- Covers wheels and track guide on each side of a pool robot. One shape must serve left and right.
- Datum: the chassis' side face, outward; in plan, the middle between two axles 250 mm apart.
- Track guide: flat top at 39 mm, 2.5 mm thick, with four slots 13.2 × 4.2 mm centred at ±45 along and ±34 across.
- Wheel discs on both axles have wells 16 mm wide that open at 47.6 mm.
- The wheels turn under the cover. Their rims, 56 mm in radius, reach out to 47.5 mm, or 47.9 mm with end float.
- The track runs round both axles with its inner face at 56 mm radius. Its inner teeth end at 46.6 mm and must not wander outward.
- The robot's width limit leaves 79 mm outward from the chassis.
- Removable for service without damage. Sun, chlorine, knocks from pool walls; gloss black.
- 40,000 a year.

The outline follows the track: two half circles of 55 mm radius joined by straights. That leaves 1 mm to the track's inner face, so in front and behind the rubber meets a wall before the gloss does. The rim starts at 48.3 mm, just outboard of the teeth, and acts as a flange for them.

A flat panel 360 mm long would show every sink mark. The 2.3 mm ASA skin is therefore crowned, with a sunken strip along the middle.

Four hooks snap into the guide. Each is 12 mm wide, about 1.9 mm thick and free over 11.6 mm. Passing the slot bends it 0.8 mm, a strain of 1.5 × 1.9 × 0.8 / 11.6² = 1.7 per cent, acceptable for the few times it happens. The barbs are ramped for entry, and behind as well: the back ramp starts at the hook's face and runs at 45 degrees over the barb's whole 0.9 mm. The slot's edge lies 0.1 mm from the hook, so with a flat ledge of only 0.5 mm before the ramp, 0.4 mm of the flat would catch under the guide. A pull would never reach the ramp, and the cover couldn't be prised off without risk to the hooks. On the full ramp a pull bends the hook clear. With 6.9 mm⁴ of section and 2,200 MPa that takes 3 × 2,200 × 6.9 × 0.8 / 11.6³ = 23 N sideways, and so, at a friction of 0.3, a pull of about 23 × 1.3 / 0.7 = 43 N on each hook.

Two long ribs stand on the guide and carry knocks past the hooks. Hollow pegs enter the wheel discs and steady the ends, but only sideways. There the rim clears the turning wheels by 48.3 − 47.9 = 0.4 mm, and the tip overhangs the ribs by 180 − 54 = 126 mm. With about 1,000 mm⁴ of section and 2,200 MPa for ASA, 3 × 2,200 × 1,000 × 0.4 / 126³ = 1.3 N at the tip closes that gap: as drawn, a knock at an end presses the cover onto the wheel. Before it is made, each peg needs a collar about 34 mm across that reaches 0.6 mm inward of the rim, 0.1 mm short of the disc's face at 47.6 mm. The discs stand still and take the knock; a hard one at the very tip may still touch the wheel, and must be tried. The pattern is the same after half a turn, so one mould serves both sides.

The model, in FreeCAD:

```python
"""Side cover. x runs along the robot from the middle between the axles, z outward from the cover's rim, which lies 48.3 mm out from the chassis' side face."""

import math
import FreeCAD as App
import Part
from FreeCAD import Vector

WALL = 2.5
DRAFT = 0.7  # degrees, on hidden walls
WHEELBASE = 250
COVER_AT, COVER_R, COVER_H, PANEL_R, PANEL_D = 48.3, 55, 10, 22, 1.4
GUIDE_L = 122
GUIDE_H = 39
HOOK_AT, HOOK_W, HOOK_T, HOOK_BARB = (45, 36), 12, 1.8, 0.9

X, Z = Vector(1, 0, 0), Vector(0, 0, 1)


def polygon(points):
    return Part.Face(Part.makePolygon(points + points[:1]))


def turned(*profile):
    return polygon([Vector(x, 0, z) for x, z in profile]).revolve(Vector(0, 0, 0), Z, 360)


def slab(w, l, root, tip, at=(0, 0), draft=DRAFT):
    """A block along z, w by l at its root and narrower at its tip."""
    wires = []
    for z in (root, tip):
        inset = abs(z - root) * math.tan(math.radians(draft))
        a, b = w / 2 - inset, l / 2 - inset
        points = [Vector(at[0] + i * a, at[1] + j * b, z) for i, j in ((-1, -1), (1, -1), (1, 1), (-1, 1))]
        wires.append(Part.makePolygon(points + points[:1]))
    return Part.makeLoft(wires, True, True)


def tangent_arc(start, end, tangent):
    """An arc in a plane across x that leaves start along tangent."""
    normal = X.cross(tangent).normalize()
    chord = end - start
    radius = chord.dot(chord) / (2 * chord.dot(normal))
    center = start + normal * radius
    middle = center + ((start + end) * 0.5 - center).normalize() * abs(radius)
    return Part.Arc(start, middle, end).toShape()


def cover_body(inset, bottom=0.0):
    """The side cover's crowned skin with its sunken panel, or a surface that far inside it."""
    r, h = COVER_R - inset, COVER_H - inset
    points = [Vector(-WHEELBASE / 2, y, z) for y, z in (
        (r + 0.05 * (1 - bottom), bottom),
        (r, 1.8 - 0.4 * inset),
        (r - 6 + 0.6 * inset, h - 2.2),
        (PANEL_R + 0.6 + 0.9 * inset, h),
        (PANEL_R + 0.9 * inset, h - PANEL_D),
        (0, h - PANEL_D),
        (0, bottom),
    )]
    rim = Part.makeLine(points[0], points[1])
    shoulder = tangent_arc(points[1], points[2], Vector(0, -0.15, 1))
    rise = (points[3] - points[2]).cross(X).normalize() * 0.5
    crown = Part.Arc(points[2], (points[2] + points[3]) * 0.5 + rise, points[3]).toShape()
    panel = [Part.makeLine(a, b) for a, b in zip(points[3:], points[4:] + points[:1])]
    at_axle = Part.Face(Part.Wire([rim, shoulder, crown] + panel))

    end = at_axle.revolve(Vector(-WHEELBASE / 2, 0, 0), Z, 180)
    side = at_axle.extrude(Vector(WHEELBASE, 0, 0))
    half = end.fuse(side).removeSplitter()
    return half.fuse(half.rotated(Vector(0, 0, 0), Z, 180)).removeSplitter()


COVER_STANDS = GUIDE_H - COVER_AT
BARB_Z = COVER_STANDS - WALL - 0.1


def make_side_cover():
    y, inner = HOOK_AT[1], COVER_H - 2.2
    # its barb's back is a ramp of 45 degrees from the hook's face on, so that the cover can be prised off
    profile = [
        (y - HOOK_T - 0.2, inner - 0.3),
        (y - HOOK_T + 0.1, BARB_Z - 4),
        (y - 0.7, BARB_Z - 4),
        (y + HOOK_BARB, BARB_Z - 1.2),
        (y + HOOK_BARB, BARB_Z - HOOK_BARB),
        (y, BARB_Z),
        (y, -0.3),
        (y + HOOK_BARB, -0.3),
        (y + HOOK_BARB + 0.1, inner - 0.3),
    ]
    hook = polygon([Vector(-10, a, b) for a, b in profile]).extrude(Vector(20, 0, 0))
    hook = hook.common(slab(HOOK_W, 20, inner, BARB_Z - 5, (0, y)))

    cover = cover_body(0).cut(cover_body(2.3, -1))
    hooks = [
        hook.translated(Vector(s * HOOK_AT[0], 0, 0)).rotated(Vector(0, 0, 0), Z, turn)
        for turn in (0, 180) for s in (-1, 1)
    ]
    # ribs stand on the track guide
    ribs = [slab(GUIDE_L - 14, 1.6, inner + 0.3, COVER_STANDS, (0, s * 27)) for s in (-1, 1)]
    # pegs enter the retaining discs
    peg = turned((5.9, inner - 0.5), (7.45, inner - 0.5), (7.3, -5.2), (6.9, -6), (6.05, -6))
    pegs = [peg.translated(Vector(s * WHEELBASE / 2, 0, 0)) for s in (-1, 1)]
    return cover.multiFuse(hooks + ribs + pegs).removeSplitter()


result = make_side_cover()
Part.show(result)
```
